- Serving tray on a robot; three a robot, 6,000 a year.
- It carries 10 kg, including a 330 mm platter. Guests must get their fingers under a plate's edge.
- Datum: tray centre, on the support's top face; front is −y.
- Support: for one tray a flat deck of 174 mm radius round (0, −30), cut straight at y = −182, with a dimple 9 mm across and 0.8 mm deep under the tray's centre for the cut end of its sprue; for the others the rim of an arm, 210 mm wide, from y = −182 to 120, with 95 mm corners.
- M5 threads in the support at (±55, −105) and (±55, 95); screws from above, with heads 2.75 mm high.
- A loose mat, 1.5 mm thick with 0.8 mm ridges, lies on top and must lie flat over the screws.
- Room: the column's back at y = −186; 230 mm to the rear.
- Spills, hot plates, daily wiping.

A 330 mm platter and the column ahead give the outline: a 196 mm radius, cut flat 185 mm ahead of the centre. At 6,000 a year it is moulded in PC-ABS, which is tougher and takes more heat than plain ABS.

The floor is 3 mm thick, and the rim about the same. Stiffness comes from ribs 8 mm deep below: three rings and 24 spokes, which taper outward to a low ring near the edge. One more rib follows the arm's rim, so the load goes straight into it from about y = −103 back. Ahead of that the rib tapers off with the spokes and stands clear of the arm; there the two front screw bosses carry the tray. The ribs are 1.8 mm thick, six tenths of the wall, to limit sink marks on top.

The rim is 16 mm high. Three notches, 45 mm wide, come down to the top of the mat, so fingers reach under a plate; a large spill can run out there.

The screws sit in pockets that go down between the ribs, with their heads below the floor, so the mat lies flat.

The part in build123d (millimetres):

```python
"""Tray. The origin is at the tray's centre on the underside of its floor, 8 mm above the support's top face.
TRAY_SCREWS and UPRIGHT_Y count from the robot's axis, 30 mm ahead of the tray's centre."""

import math
from functools import cache
from build123d import *

WALL = 3  # large shells and trays
DRAFT = 1
CLEAR = {3: 3.4, 3.5: 3.9, 4: 4.5, 5: 5.5, 6: 6.6, 8: 9}  # ISO 273 clearance holes
TRAY_R = 196
TRAY_Y = 30
TRAY_RIM = 16
TRAY_FRONT = -185  # the flat behind the column
NOTCH_W, NOTCH_Z = 45, 4.5
TRAY_RIB, TRAY_RINGS, TRAY_SPOKES, TRAY_HEM, RIB_T, TRAY_SPRUE = 8, (50, 95, 140), 24, (175, 3), 1.8, 4.5  # the spokes taper to the hem, a low ring
BRACKET_W = 210
BRACKET_L = 311
BRACKET_CORNER = 95
ROOT_T = 9
UPRIGHT_D = 40
UPRIGHT_Y = -181
UPRIGHT_BACK = UPRIGHT_Y + UPRIGHT_D / 2
UP, DOWN = (Align.CENTER, Align.CENTER, Align.MIN), (Align.CENTER, Align.CENTER, Align.MAX)
BIG = 1000


def tan(angle):
    return math.tan(math.radians(angle))


def pairs(*places):
    """Each place and its mirror image across x = 0."""
    return [(side * x, *rest) for x, *rest in places for side in (-1, 1)]


TRAY_SCREWS = pairs((55, -75), (55, 125))


def turned(*points):
    """A solid of revolution about z, from (radius, z) points."""
    with BuildPart() as solid:
        with BuildSketch(Plane.XZ):
            with BuildLine():
                Polyline(*points, close=True)
            make_face()
        revolve(axis=Axis.Z)
    return solid.part


def tray_outline(inset):
    with BuildSketch() as outline:
        Circle(TRAY_R - inset)
        with Locations((0, TRAY_FRONT + inset)):
            Rectangle(BIG, BIG, align=(Align.CENTER, Align.MAX), mode=Mode.SUBTRACT)
        fillet(outline.vertices().group_by(Axis.Y)[0], 60 - inset)
    return outline.sketch


TRAY_HOLES = [(x, y - TRAY_Y) for x, y in TRAY_SCREWS]


def tray_pockets():
    """The screws' heads lie in these, under the mat."""
    with BuildPart() as pockets:
        with Locations(*[(x, y, WALL - TRAY_RIB) for x, y in TRAY_HOLES]):
            Cone(5.3, 5.5, TRAY_RIB + 1, align=UP)
    return pockets.part


@cache
def tray_skin():
    with BuildPart() as skin:
        extrude(tray_outline(0), TRAY_RIM, taper=DRAFT)
        with BuildPart(mode=Mode.SUBTRACT) as well:
            extrude(Pos(0, 0, TRAY_RIM + 1) * tray_outline(WALL), WALL - TRAY_RIM - 1, taper=2 * DRAFT)
            chamfer(well.edges().group_by(Axis.Z)[0], 0.5)
        chamfer(skin.edges().group_by(Axis.Z)[-1], 0.6)
        with BuildPart(mode=Mode.PRIVATE) as notch:  # three finger notches in the rim
            with BuildSketch(Plane.XZ.offset(15 - TRAY_R)) as gap:
                half = NOTCH_W / 2
                Polygon((-half, NOTCH_Z), (half, NOTCH_Z), (half + 1, TRAY_RIM + 0.2), (half + 9, TRAY_RIM + 0.4), (-half - 9, TRAY_RIM + 0.4), (-half - 1, TRAY_RIM + 0.2), align=None)
                fillet(gap.vertices().group_by(Axis.Y)[0] + gap.vertices().group_by(Axis.Y)[1], 3.5)
            extrude(amount=-20)
        with PolarLocations(0, 3):
            add(notch.part, mode=Mode.SUBTRACT)
        add(tray_pockets(), mode=Mode.SUBTRACT)
    return skin.part


@cache
def tray_ribs():
    (hem_r, hem), root, tip = TRAY_HEM, RIB_T / 2, lambda depth: RIB_T / 2 - depth * tan(DRAFT)
    with BuildPart() as ribs:
        for inset, taper, mode in ((0.6, DRAFT, Mode.ADD), (0.6 + RIB_T, -DRAFT, Mode.SUBTRACT)):  # this rib lies on the arm's rim, but for its front, which is cut back with the spokes
            with BuildSketch():
                with Locations((0, UPRIGHT_BACK + (ROOT_T + BRACKET_L) / 2 - TRAY_Y)):
                    RectangleRounded(BRACKET_W - 2 * inset, BRACKET_L - ROOT_T - 2 * inset, BRACKET_CORNER - inset)
            extrude(amount=-TRAY_RIB, taper=taper, mode=mode)
        with BuildPart(mode=Mode.PRIVATE) as spoke:
            with BuildSketch(Plane.YZ.offset(TRAY_RINGS[0])):
                Polygon((-root, 0), (-tip(TRAY_RIB), -TRAY_RIB), (tip(TRAY_RIB), -TRAY_RIB), (root, 0), align=None)
            extrude(amount=hem_r - TRAY_RINGS[0])
        with PolarLocations(0, TRAY_SPOKES):
            add(spoke.part)
        add(turned((0, 1), (0, -TRAY_RIB - 1), (TRAY_RINGS[-1], -TRAY_RIB - 1), (hem_r - 1, -hem + 0.5), (hem_r, 1)), mode=Mode.INTERSECT)
        for r, depth in (*((r, TRAY_RIB) for r in TRAY_RINGS), TRAY_HEM):
            add(turned((r - root, 0), (r - tip(depth), -depth), (r + tip(depth), -depth), (r + root, 0)))
        Cone(TRAY_SPRUE / 2, TRAY_SPRUE / 2 + 0.2, TRAY_RIB, align=DOWN)  # the stub of the sprue, which feeds the tray in its middle
        with Locations(*TRAY_HOLES):
            Cone(7.3, 7.6, TRAY_RIB, align=DOWN)
            Cylinder(CLEAR[5] / 2, 4 * TRAY_RIB, mode=Mode.SUBTRACT)
        add(tray_pockets(), mode=Mode.SUBTRACT)
    return ribs.part


with BuildPart() as tray:
    add(tray_skin())
    add(tray_ribs())

result = tray.part
```
